A safety scanner stands in each front corner of an indoor tugger, and needs a lid against knocks and leaning hands. 400 a year, left and right. Sizes for one corner: x from the centreline, y rearward from the front, heights from the floor.
- Scanner: 90 mm in diameter at (296, 54), top at 169.
- The only support is a pillar, 20 x 40, top at 172, centred on (267, 105.6). Its long side runs at 45 degrees, outward and rearward. It has two M6 threads, 24 apart along that side.
- Stay inside the corner guard's outer line: (248, 1), (315, 1), (350, 36), (350, 112), (314, 148).
- A skirt behind runs along y = x - 158, with a gap 60 wide at the pillar. A cover hangs above, from 188.
- 300 N down on the outer corner mustn't press it onto the scanner.

With one pillar behind the scanner, the lid is a cantilever that reaches 98 mm past the pillar's face. I cut it from 6 mm S235. Counting only the 40 mm of width over the pillar, 300 x 98 / 240 mm3 gives 122 N/mm2, and the tip sinks about 0.6 mm of the 3 mm above the scanner.

The outline follows the guard's outer line with 8 mm corners, so nothing sticks out to catch. Its back edge stays almost 6 mm off the skirt. A short tongue runs out over the pillar, which stands partly behind that edge, and holds the two 6.6 mm holes.

The plate is flat and its holes are plain, so the same piece turned over serves the other side.

Hands lean on the lid, and sharp cut edges could hurt them. So the outline is broken by 0.3 mm all round, on both faces, before the plate is painted. The holes' edges need no break: the screw heads and the pillar cover them.

The model, in build123d:

```python
"""Guard roof. x and y are the brief's; z = 0 is the roof's underside, 172 mm above the floor."""

import math
from build123d import *

def sin(degrees):
    return math.sin(math.radians(degrees))


def cos(degrees):
    return math.cos(math.radians(degrees))


CLEAR = {3: 3.4, 4: 4.5, 5: 5.5, 6: 6.6, 8: 9, 10: 11, 12: 13.5}
GUARD_X, GUARD_IN, GUARD_FRONT, GUARD_BACK, GUARD_CUT = 350, 246, 1, 112, 36
GUARD_T = 4
ROOF_X = 228
ROOF_T = 6
EDGE_BREAK = 0.3  # cut edges that a hand meets are broken by so much before the paint
GUARD_LINE = [(GUARD_IN + 2, GUARD_FRONT), (GUARD_X - GUARD_CUT + GUARD_FRONT, GUARD_FRONT), (GUARD_X, GUARD_CUT), (GUARD_X, GUARD_BACK)]
SCANNER = (296, 54)
PILLAR = (-57, 16)
PILLAR_SIZE = (20, 40)
PILLAR_SCREW_PITCH = 24
DOWN = (Align.CENTER, Align.CENTER, Align.MAX)


def outline(corners):
    """A sketch through corners (x, y) or (x, y, radius)."""
    with BuildSketch() as sketch:
        area = sum(a[0] * b[1] - b[0] * a[1] for a, b in zip(corners, [*corners[1:], corners[0]]))
        Polygon(*[c[:2] for c in (corners if area > 0 else corners[::-1])], align=None)
        for x, y, *radius in corners:
            if radius and radius[0]:
                fillet(sketch.vertices().sort_by_distance((x, y, 0))[0], radius[0])
    return sketch.sketch


def bore(spots, diameter, plane=Plane.XY, depth=None):
    """Cuts holes through everything, or to a depth under the plane."""
    with Locations(*[plane.location * Pos(*spot[:2]) for spot in spots]):
        Cylinder(diameter / 2, depth or 4000, align=DOWN if depth else Align.CENTER, mode=Mode.SUBTRACT)


def turn(spots, angle, about=(0, 0)):
    return [(about[0] + x * cos(angle) - y * sin(angle), about[1] + x * sin(angle) + y * cos(angle)) for x, y in spots]


SCANNER_PLANE = Plane(Location(SCANNER, -45))
PILLAR_HOLES = [(0, side * PILLAR_SCREW_PITCH / 2) for side in (-1, 1)]
PILLAR_SCREWS = turn(turn(PILLAR_HOLES, 0, PILLAR), -45, SCANNER)

with BuildPart() as roof:
    back = (GUARD_X - GUARD_CUT, GUARD_BACK + GUARD_CUT)
    extrude(outline([*[(*p, 2 * GUARD_T) for p in (*GUARD_LINE, back)], (ROOF_X, back[1] - back[0] + ROOF_X, 8), (ROOF_X, sum(GUARD_LINE[0]) - ROOF_X, 8)]), ROOF_T)
    with BuildSketch(SCANNER_PLANE):  # tongue over the pillar
        with Locations(PILLAR):
            RectangleRounded(*PILLAR_SIZE, 2)
    extrude(amount=ROOF_T)
    for face in (0, -1):  # all round the lower and the upper face; the holes come after, and stay plain
        chamfer(roof.edges().group_by(Axis.Z)[face], EDGE_BREAK)
    bore(PILLAR_SCREWS, CLEAR[6])

result = roof.part
```
